- Lower body shell of a small walking robot; 200 a year. Datum: middle of the underside, y back, z up, mm.
- Head: inside 68.4 x 74.4, corners chamfered 5, lower edge at z 38.5. Comes off by hand.
- Legs, below: 2.2 screws at x ±12.5, y −20.75 and 25.5. Their leads rise through 11 x 10 at y −10.7 and need strain relief.
- Board plate: underside z 27.6, 2 mm screws at x ±29.7, y −19.6 and 28.5.
- Front panel: 50 wide, 2.4 thick, dovetailed edges, slides down from z 36.5 to 2.
- LED matrix in the front panel: 32 x 32, z 3.25 to 35.25, its board's back at y −24.6; needs backing.
- Battery 43 x 12.5 x 25, y 3.75.
- Upright boards: radio 37 x 16 at (7.5, 13), converter 30 x 18 at (−0.5, 31.5).
- USB-C charger 18 x 20, socket through the back at z 4.
- Buzzer Ø12 x 8.5 at (−23.8, −26).
- Switch 7 x 7, Ø4.8 button through the back at x 20.5, z 23.9.
- 50 N down from the head; vans reach 50 °C.

Vans at 50 °C come too near PLA's softening point, so I print it in PETG, floor on the bed. The seats and grooves then stand upright and open upward, and the modules drop in from above. The board plate shuts most of them in, which saves screws.

Walls are 1.6 mm. Even one side wall alone, 56 mm long at its sound slots, carries 50 N at 0.6 MPa there. The floor is loaded harder: the wall's middle stands 6.2 mm outside the legs' edge at x 27, so 50 N bends the floor with 310 N·mm. Over the legs' 52 mm that makes 14 MPa, under a third of PETG's 45 MPa or so.

The rim reaches 5 mm into the head and bears four beads, 0.8 mm proud, with nearly flat ledges. Squeezing the sides frees them.

The battery's pocket leaves 0.6 mm a side for swelling. A tongue slit free of the buzzer's seat hooks over the buzzer. The switch sits in a corbel whose underside slopes at 45°, so it prints without support. The charger is screwed to two bosses, because plugs push and pull on it. Beside the floor opening stand two bridges, under which cable ties pass to take the pull of the legs' leads.

CAD program (build123d, mm):

```python
"""Torso."""

import math
from build123d import *

PLAY, RUN = 0.2, 0.3  # printed seats and printed running fits, a side
LEAD_IN = 0.4  # chamfer at the mouths of seats, pockets and screw holes
WIDTH = 68
DEPTH = 74
CORNER, CORNER_R = 5, 2  # upright chamfers and their blends
WALL = 1.6
SEAM = 38.5  # the head's lower edge
HIP_X, HIP_Z = 5.5, 7.5  # chamfer along the torso's lower sides
HEM = 1  # chamfer along its lower front and back
BAND = 2.5
BAND_FLARE = 1
LIP = 5  # the torso reaches so far into the head
BEAD, BEAD_Z, BEAD_CATCH = 0.8, 40.8, 10  # snap beads on the lip; squeezing the torso frees the head
BEAD_LONG, BEAD_PITCH = 4, 12  # two on each side, short enough for their flat ledges to print
VENT_W, VENT_H, VENT_PITCH, VENT_Z = 4, 5, 8, 33
RIB, WEB = 1.2, 3.6  # ribs and seats inside; length of the charger's ledges
BARB = 0.8
MATRIX_RIB = 19  # the rib behind the matrix ends short of the front leg screws' heads
FRONT, INSIDE_Y = -DEPTH / 2, DEPTH / 2 - WALL
PANEL_W, PANEL_T = 50, 2.4
PANEL_LOW = 2
PANEL_LAND, DOVETAIL = 0.6, 1.4  # the front panel's edges run in dovetail grooves
POST_BACK = FRONT + PANEL_T + PLAY + RIB  # back of the posts that hold those grooves
WINDOW_T = 0.8  # skin that the matrix shines through
LEG_FRONT, LEG_BACK = -23, 29  # outer faces of the legs' front and rear plates
FORK_FRONT, FORK_BACK = -18.5, 22  # inner faces of the legs' front and rear plates
LEG_SCREWS = [(s * 12.5, y) for s in (1, -1) for y in ((LEG_FRONT + FORK_FRONT) / 2, (FORK_BACK + LEG_BACK) / 2)]
HATCH_W, HATCH_L, HATCH_R, HATCH_Y, HATCH_EASE = 11, 10, 3.5, -10.7, 0.6  # opening for the feet's leads
SHORT_SCREW = (2, 6, 3.8, 1.66)
LEG_SCREW = (2.2, 9.5, 4.2, 1.83)
PILOT, PASS = 0.8, 1.15  # pilot and clearance holes, in screw diameters
PCB = 1.6
PLATE_Z = 27.6
PILLAR_D = 4.8
PILLARS = [(s * 29.7, y) for s in (1, -1) for y in (-19.6, 28.5)]
MATRIX_T = 7
MATRIX_GAP = 3
MATRIX_BACK = FRONT + WINDOW_T + MATRIX_T + MATRIX_GAP + PCB
BATTERY_L = 43
BATTERY_T = 12.5
BATTERY_Y = 3.75
SWELL = 0.6
SEAT_H, POCKET_H, SLOT_H = 11, 8, 2.5  # tops of the buzzer's seat and the battery's pocket; depth of the boards' slots
RADIO_L, RADIO_H, RADIO_X, RADIO_Y = 37, 16, 7.5, 13
CONVERTER_L = 30
CONVERTER_H = 18
CONVERTER_X = -0.5
CONVERTER_Y = 31.5
CHARGER_W, CHARGER_L, CHARGER_Z, CHARGER_HOLE_IN = 18, 20, 5.6, 2.5  # it lies 4 mm over the floor, parts downward
CHARGER_Y = INSIDE_Y - PLAY - CHARGER_L / 2
CHARGER_HOLES = [(s * (CHARGER_W / 2 - CHARGER_HOLE_IN), CHARGER_HOLE_IN - CHARGER_L / 2) for s in (1, -1)]
INLET_W = 8.94
INLET_H = 3.26
MODULE_TOP, SLOT_BITE = PLATE_Z - PLAY, 1.2  # boards stand on edge in slots, shut in by the plate
BUZZER_D = 12
BUZZER_H = 8.5
BUZZER_AT = (-23.8, -26, 6)
SOUND_D = 4
TONGUE_AT, TONGUE_ARC, TONGUE_GAP, TONGUE_ROOT = 55, 32, 8, 2.4  # the catch over the buzzer: three angles; its root above the underside
TONGUE_T = 1
SWITCH_W = 7
SWITCH_H = 7.2
SWITCH_PITCH = 2
SWITCH_AT = (20.5, 21.2, MODULE_TOP - SWITCH_W / 2)
COVER_D = 4.8
FLANGE_D = 6.4
TIE_X = 20
TIE_W = 2.5
DECK_L, DECK_LOW, DECK_TOP = 11, 4.6, 6.4  # the bridges on the floor, to which the legs' leads are tied
DECKS = [Pos(s * TIE_X, HATCH_Y, 0) for s in (1, -1)]
CUT = Mode.SUBTRACT
UPRIGHT = (Align.CENTER, Align.CENTER, Align.MIN)
HANGING = (Align.CENTER, Align.CENTER, Align.MAX)


def block(xs, ys, zs, mode=Mode.ADD):
    """A box between two values on each axis."""
    spans = (xs, ys, zs)
    with Locations(tuple(sum(s) / 2 for s in spans)):
        Box(*(abs(s[1] - s[0]) for s in spans), mode=mode)


def about(middle, size):
    return middle - size / 2, middle + size / 2


def facing(y):
    """The x-z plane at y; it extrudes toward the front."""
    return Plane.XZ.offset(-y)


def radial(at, angle):
    """The upright plane that runs out from a point at this angle."""
    c, s = math.cos(math.radians(angle)), math.sin(math.radians(angle))
    return Plane(at, (c, s, 0), (s, -c, 0))


def outline(grow, z):
    """The shell's plan, grown outward."""
    with BuildSketch(Plane.XY.offset(z)) as plan:
        Rectangle(WIDTH + 2 * grow, DEPTH + 2 * grow)
        chamfer(plan.vertices(), CORNER + grow * (2 - math.sqrt(2)))
        fillet(plan.vertices(), CORNER_R + grow)
    return plan.sketch


def gable(plane, half, start, end, across, along):
    """A long prism between two heights, chamfered on both sides at the first."""
    knee = start + math.copysign(along, end - start)
    side = [(half - across, start), (half, knee), (half, end)]
    with BuildPart() as prism:
        with BuildSketch(plane):
            Polygon(*side, *[(-u, v) for u, v in reversed(side)], align=None)
        extrude(amount=DEPTH, both=True)
    return prism.part


def panel_section(grow, z):
    """The front panel's section; grown, that of its grooves."""
    half = PANEL_W / 2 + grow
    mouth = [(half + BAND_FLARE, FRONT - BAND)] if grow else []
    side = [*mouth, (half, FRONT), (half, FRONT + PANEL_LAND - grow / 2),
            (half + DOVETAIL, FRONT + PANEL_LAND + DOVETAIL - grow / 2), (half + DOVETAIL, FRONT + PANEL_T + grow)]
    with BuildSketch(Plane.XY.offset(z)) as section:
        Polygon(*side, *[(-x, y) for x, y in reversed(side)], align=None)
    return section.sketch


def beads(grow):
    """The four snap beads on the lip, with a ramp above and a nearly flat ledge below; grown, their grooves in the head."""
    root, tip, ledge = WIDTH / 2 - PLAY, WIDTH / 2 + BEAD + grow, BEAD_Z - grow / 2
    crest = BEAD_Z + LEAD_IN + grow
    section = [(root, ledge - (tip - root) * math.tan(math.radians(BEAD_CATCH))), (tip, ledge), (tip, crest), (root, crest + 2 * (tip - root))]
    with BuildPart() as catches:
        with BuildSketch(facing(BEAD_PITCH / 2), facing(-BEAD_PITCH / 2)):
            Polygon(*section, align=None)
            mirror(about=Plane.YZ)
        extrude(amount=BEAD_LONG / 2 + 2 * grow, both=True)
    return catches.part


def mouth(xs, ys, z):
    """The lead-in of a pocket that opens upward at z."""
    with BuildSketch(Plane.XY.offset(z), mode=Mode.PRIVATE) as rim:
        with Locations((sum(xs) / 2, sum(ys) / 2)):
            Rectangle(xs[1] - xs[0] + 2 * LEAD_IN, ys[1] - ys[0] + 2 * LEAD_IN)
    extrude(rim.sketch, LEAD_IN + 0.05, dir=(0, 0, -1), taper=45, mode=CUT)


def pilot(screw, depth=None):
    """The hole in which a tapping screw cuts its thread."""
    CounterSinkHole(screw[0] * PILOT / 2, screw[0] * PILOT / 2 + LEAD_IN * 0.75, depth, counter_sink_angle=90)


def hatch(low, high):
    """The opening for the feet's leads, eased at both mouths."""
    with BuildSketch(Plane.XY.offset(low), mode=Mode.PRIVATE) as bore:
        with Locations((0, HATCH_Y)):
            RectangleRounded(HATCH_W, HATCH_L, HATCH_R)
    extrude(bore.sketch, high - low, mode=CUT)
    for z, inward in ((low, 1), (high, -1)):
        with BuildSketch(Plane.XY.offset(z), mode=Mode.PRIVATE) as rim:
            with Locations((0, HATCH_Y)):
                RectangleRounded(HATCH_W + 2 * HATCH_EASE, HATCH_L + 2 * HATCH_EASE, HATCH_R + HATCH_EASE)
        extrude(rim.sketch, HATCH_EASE + 0.05, dir=(0, 0, inward), taper=45, mode=CUT)


def tie_deck(place):
    """A bridge on the floor: the wires cross it along x, and their tie passes under it."""
    with Locations(place):
        block(about(0, TIE_W + 2 * (LEAD_IN + WALL)), about(0, DECK_L), (WALL, DECK_TOP))
        block(about(0, TIE_W + 2 * LEAD_IN), about(0, DECK_L), (WALL, DECK_LOW), CUT)


def board_slots(x, y, length, height):
    """Seats for a board that stands on edge with its front face at y."""
    for s in (1, -1):
        end = x + s * (length / 2 + PLAY)
        block((end - s * (SLOT_BITE + PLAY), end + s * RIB), (y - PLAY - RIB, y + PCB + PLAY + RIB), (WALL, MODULE_TOP - height + SLOT_H))
    slot = about(x, length + 2 * PLAY), (y - PLAY, y + PCB + PLAY)
    block(*slot, (MODULE_TOP - height, PLATE_Z), CUT)
    mouth(*slot, MODULE_TOP - height + SLOT_H)


rim = SEAM + LIP
with BuildPart() as skin:
    extrude(outline(0, 0), rim)
    chamfer(skin.faces().sort_by(Axis.Z)[-1].edges(), LEAD_IN)  # leads the head on
    add(gable(Plane.XZ, WIDTH / 2 + HIP_X, 0, rim + 1, 2 * HIP_X, 2 * HIP_Z), mode=Mode.INTERSECT)
    add(gable(Plane.YZ, DEPTH / 2 + HEM, 0, rim + 1, 2 * HEM, 2 * HEM), mode=Mode.INTERSECT)
with BuildPart() as room:
    extrude(outline(-WALL, WALL), rim)
    add(gable(Plane.XZ, WIDTH / 2 + HIP_X - WALL / 2, WALL, 2 * rim, 2 * HIP_X, 2 * HIP_Z), mode=Mode.INTERSECT)
sx, sy, sz = SWITCH_AT
seat_r, tongue_low = BUZZER_D / 2 + PLAY, TONGUE_ROOT - BUZZER_AT[2]
seat_front, seat_low = sy - RIB - PLAY, sz - SWITCH_W / 2 - RIB
switch_seat = about(sx, SWITCH_W + 2 * PLAY), about(sy + SWITCH_H / 2, SWITCH_H + 2 * PLAY)
with BuildPart() as torso:
    add(skin.part)
    add(room.part, mode=CUT)
    # Posts and sill for the front panel, pillars for the board plate
    block(about(0, WIDTH), (FRONT, POST_BACK), (WALL, SEAM))
    for x, y in PILLARS:
        with Locations((x, y, WALL)):
            Cylinder(PILLAR_D / 2, PLATE_Z - WALL, align=UPRIGHT)
        block((x, math.copysign(WIDTH / 2, x)), about(y, PILLAR_D), (WALL, PLATE_Z))
    # Round seat of the buzzer
    with Locations((*BUZZER_AT[:2], WALL)):
        Cylinder(seat_r + RIB, SEAT_H - WALL, align=UPRIGHT)
    block((-WIDTH / 2, BUZZER_AT[0]), (POST_BACK, BUZZER_AT[1] + seat_r), (WALL, SEAT_H))
    add(skin.part, mode=Mode.INTERSECT)
    with Locations(BUZZER_AT):
        Cylinder(seat_r, BUZZER_H, align=UPRIGHT, mode=CUT)
        Cylinder(SOUND_D / 2, BUZZER_AT[2], align=HANGING, mode=CUT)
    with Locations((*BUZZER_AT[:2], SEAT_H)):
        Cone(seat_r - LEAD_IN, seat_r + LEAD_IN, 2 * LEAD_IN, align=HANGING, mode=CUT)
    # A tongue, slit free of the seat, hooks over the buzzer
    with BuildSketch(radial(BUZZER_AT, TONGUE_AT - TONGUE_ARC / 2 - TONGUE_GAP)):
        Polygon((seat_r - 1, tongue_low), (seat_r + 2 * RIB, tongue_low), (seat_r + 2 * RIB, BUZZER_H), (seat_r - 1, BUZZER_H), align=None)
    revolve(axis=Axis(BUZZER_AT, (0, 0, 1)), revolution_arc=TONGUE_ARC + 2 * TONGUE_GAP, mode=CUT)
    with BuildSketch(radial(BUZZER_AT, TONGUE_AT - TONGUE_ARC / 2)):
        barb_r, barb_top = seat_r - BARB, BUZZER_H + PLAY + BARB
        Polygon((seat_r, tongue_low), (seat_r + TONGUE_T, tongue_low), (seat_r + TONGUE_T, barb_top + 2 * BARB), (seat_r, barb_top + 2 * BARB),
                (barb_r, barb_top), (barb_r, barb_top - RUN), (seat_r, BUZZER_H + PLAY), align=None)
    revolve(axis=Axis(BUZZER_AT, (0, 0, 1)), revolution_arc=TONGUE_ARC)
    # Front opening with its grooves
    extrude(panel_section(PLAY, PANEL_LOW), rim, mode=CUT)
    block(about(0, PANEL_W - 1), (FRONT, POST_BACK), (PANEL_LOW, rim), CUT)
    block(about(0, WIDTH), (FRONT, POST_BACK + 2 * PLAY), (SEAM, rim), CUT)
    # Rib behind the matrix, battery pocket, bridges for the cable ties, slots for radio and converter
    block(about(0, MATRIX_RIB), (MATRIX_BACK + PLAY, MATRIX_BACK + PLAY + 2 * RIB), (WALL, POCKET_H))
    with BuildSketch(Plane.XY.offset(WALL)):
        with Locations((0, BATTERY_Y)):
            Rectangle(BATTERY_L + 2 * (SWELL + RIB), BATTERY_T + 2 * (SWELL + RIB))
            Rectangle(BATTERY_L + 2 * SWELL, BATTERY_T + 2 * SWELL, mode=CUT)
    extrude(amount=POCKET_H - WALL)
    mouth(about(0, BATTERY_L + 2 * SWELL), about(BATTERY_Y, BATTERY_T + 2 * SWELL), POCKET_H)
    for deck in DECKS:
        tie_deck(deck)
        block(about(deck.position.X, TIE_W + 2 * LEAD_IN), (HATCH_Y + DECK_L / 2, BATTERY_Y), (WALL, POCKET_H), CUT)
    board_slots(RADIO_X, RADIO_Y, RADIO_L, RADIO_H)
    board_slots(CONVERTER_X, CONVERTER_Y, CONVERTER_L, CONVERTER_H)
    # The charger slides back on two ledges until its socket stands in the wall, and is screwed to two bosses
    for x, y in CHARGER_HOLES:
        block(about(x, 2 * RIB), (INSIDE_Y - WEB, INSIDE_Y), (WALL, CHARGER_Z))
        with Locations((x, CHARGER_Y + y, CHARGER_Z)):
            Cylinder(PILLAR_D / 2, CHARGER_Z - WALL, align=HANGING)
            pilot(SHORT_SCREW, SHORT_SCREW[1] - PCB + 0.6)
    with BuildSketch(facing(DEPTH / 2)):
        with Locations((0, CHARGER_Z - INLET_H / 2)):
            RectangleRounded(INLET_W + 2 * RUN, INLET_H + 2 * RUN, 1)
    extrude(amount=WALL, mode=CUT)
    # Corbel on the back wall, into which the button and then the switch drop
    with BuildSketch(Plane.YZ.offset(sx)):
        Polygon((INSIDE_Y, seat_low - (INSIDE_Y - seat_front)), (INSIDE_Y, PLATE_Z), (seat_front, PLATE_Z), (seat_front, seat_low), align=None)
    extrude(amount=SWITCH_W / 2 + PLAY + RIB, both=True)
    block(*switch_seat, (sz - SWITCH_W / 2, PLATE_Z), CUT)
    mouth(*switch_seat, PLATE_Z)
    block(about(sx, 2 * SWITCH_PITCH + 1.2), (seat_front, sy), (sz - SWITCH_W / 2, PLATE_Z), CUT)
    block(about(sx, FLANGE_D + 2 * RUN), (sy, INSIDE_Y), (sz, PLATE_Z), CUT)
    with BuildSketch(facing(INSIDE_Y)):
        with Locations((sx, sz)):
            Circle(FLANGE_D / 2 + RUN)
    extrude(amount=INSIDE_Y - sy - SWITCH_H, mode=CUT)
    with BuildSketch(facing(DEPTH / 2)):
        with Locations((sx, sz)):
            Circle(COVER_D / 2 + RUN)
    extrude(amount=WALL, mode=CUT)
    # Sound slots, snap beads, floor openings, screw holes
    with BuildSketch(Plane.YZ):
        with Locations((0, VENT_Z)), GridLocations(VENT_PITCH, 0, 2, 1):
            SlotOverall(VENT_H, VENT_W, rotation=90)
    extrude(amount=WIDTH, both=True, mode=CUT)
    add(beads(0))
    hatch(0, WALL)
    with BuildSketch():
        with Locations(*LEG_SCREWS):
            Circle(LEG_SCREW[0] * PASS / 2)
    extrude(amount=WALL, mode=CUT)
    with Locations(*[(x, y, PLATE_Z) for x, y in PILLARS]):
        pilot(SHORT_SCREW, SHORT_SCREW[1])

result = torso.part
```
